- Lies between an exoskeleton's ankle bracket and the outside of the wearer's ankle bone. The wearer has no feeling there, so a hard edge could cause a sore unnoticed.
- The bracket's inner face is flat aluminium. In its middle the 25 mm head of the ankle axle lies flush in a 26 mm recess.
- From the axle's centre the flat face reaches 26 mm down, to a window. Upwards it reaches 33 mm in the middle, falling to 17 mm at 26 mm before and behind.
- Only a few millimetres are free between bracket and ankle.
- The pad meets sock, sweat and light rubbing at every step, and must be cheap to renew.
- Six a year.

Thin space and numb skin ask for something soft with no corners. A piece of foam sheet 3 mm thick fits the gap. It is bonded to the bracket, so no fastener can press through it, and a worn pad is peeled off and replaced.

It measures 44 by 40 mm. That covers the axle's recess with at least 7 mm to spare all round, so the ring-shaped gap at the head can't mark the skin. It also stays 6 mm above the window's edge. The corners have an 18 mm radius, which makes the pad nearly round. It then stays inside the sloping upper edge of the bracket and has no tip that could curl up against a sock.

Laser cutting from sheet needs no die, which suits half a dozen pieces a year. The shape is symmetrical, so it fits either foot.

The part in CadQuery (millimetres):

```python
"""Ankle pad. Between the bracket and the wearer's ankle bone.
The origin lies on the axle's centre line, in the face towards the ankle; x runs fore and aft, y up, and z towards the bracket."""

import cadquery as cq

ANKLE_PAD = (44, 40, 3)

pad = cq.Workplane("XY").box(*ANKLE_PAD, centered=(True, True, False)).edges("|Z").fillet(18)

result = pad
```
